At the end of each drone arm, this piece joins a carbon tube to the plate that carries the motor. Origin: on the motor's upright axis, at the height of the tube's axis; x points outward along the arm; mm.

- Tube: 22 outside, wall 1, ends at x -26. A 2.6 hole in its underside at x -38.5 must set its angle, and with it the motor's.
- Motor plate: top face at z -20, 3 thick, 22 wide here, reaching back to x -44. It has clearance holes for M3 at (-38.5, ±6) and for M2.5 at (-38.5, 0), all used from below.
- A cover leaves 28.4 across y from x -30 outward.
- Lift: 45 N upward on the motor's axis.
- The workshop must be able to take the motor end off the tube and refit it.
- Rain and spray; 480 a year.

To come off again, the joint grips the tube instead of being bonded. The section is the same along the tube, so it is milled from one end in 6061-T6, then drilled, slit and anodised.

A ring 28 across leaves 3 mm round the tube and passes the cover. It is 18 mm long, from the plate's rear edge to the tube's end. A 2.5 mm slit at the top and two M3 screws through ears close it; the ears are parted by a 4 mm gap. Radii of 4.5 mm join ears and foot to the ring.

The foot is 20 wide and stands on the motor plate. Lift pries the plate about the foot's outer edge, so the two M3 screws together pull 45 × 26 / 12.5 = 94 N. Their threads are 8.5 deep and stop short of the tube.

Between them an M2.5 thread runs through to the bore. Its screw enters the tube's hole and fixes the angle, so a refitted motor stands upright again.

CAD program (FreeCAD, mm):

```python
"""Tube clamp."""

import FreeCAD as App
import Part
from FreeCAD import Vector

SIDES = (1, -1)  # left, right
TUBE_D = 22
SEAT_Z = -23
PLATE = 3
SEAT_TOP = SEAT_Z + PLATE
CLAMP_X0, CLAMP_X1, CLAMP_D, CLAMP_FOOT, EAR_W, EAR_TOP, EAR_Z, SLIT = -44, -26, 28, 20, 14, 22, 17.5, 2.5
EAR_X = (CLAMP_X0 + 3.5, CLAMP_X1 - 3.5)
POD_KEY = (-38.5, 0)  # a screw through the clamp's foot enters the tube and sets the rotor's axis
FOOT_SCREWS = [(POD_KEY[0], s * 6) for s in SIDES]


def block(x0, x1, y0, y1, z0, z1):
    return Part.makeBox(abs(x1 - x0), abs(y1 - y0), abs(z1 - z0), Vector(min(x0, x1), min(y0, y1), min(z0, z1)))


def rod(d, a, b):
    way = Vector(*b) - Vector(*a)
    return Part.makeCylinder(d / 2, way.Length, Vector(*a), way)


def posts(d, points, z0, z1):
    return [Part.makeCylinder(d / 2, z1 - z0, Vector(x, y, z0)) for x, y in points]


clamp = rod(CLAMP_D, (CLAMP_X0, 0, 0), (CLAMP_X1, 0, 0)).multiFuse([
    block(CLAMP_X0, CLAMP_X1, -CLAMP_FOOT / 2, CLAMP_FOOT / 2, SEAT_TOP, 0),
    block(CLAMP_X0, CLAMP_X1, -EAR_W / 2, EAR_W / 2, 0, EAR_TOP),
]).removeSplitter()
lengthwise = [e for e in clamp.Edges if e.BoundBox.XLength > 1]
clamp = clamp.makeFillet(4.5, [e for e in lengthwise if 5 < abs(e.CenterOfMass.z) < CLAMP_D / 2])
lengthwise = [e for e in clamp.Edges if e.BoundBox.XLength > 1]
clamp = clamp.makeFillet(1, [e for e in lengthwise if e.CenterOfMass.z > EAR_TOP - 0.01])

cuts = [
    rod(TUBE_D, (CLAMP_X0, 0, 0), (CLAMP_X1, 0, 0)),
    block(CLAMP_X0, CLAMP_X1, -SLIT / 2, SLIT / 2, 0, EAR_TOP),
    block(EAR_X[0] + 3.5, EAR_X[1] - 3.5, -CLAMP_D, CLAMP_D, CLAMP_D / 2 + 1, EAR_TOP),
]
for x in EAR_X:
    cuts.append(rod(3, (x, 0, EAR_Z), (x, EAR_W, EAR_Z)))
    cuts.append(rod(3.4, (x, 0, EAR_Z), (x, -EAR_W, EAR_Z)))
cuts += posts(3, FOOT_SCREWS, SEAT_TOP, SEAT_TOP + 8.5)
cuts += posts(2.5, [POD_KEY], SEAT_TOP, 0)
for c in cuts:
    clamp = clamp.cut(c)

result = clamp.removeSplitter()
Part.show(result)
```
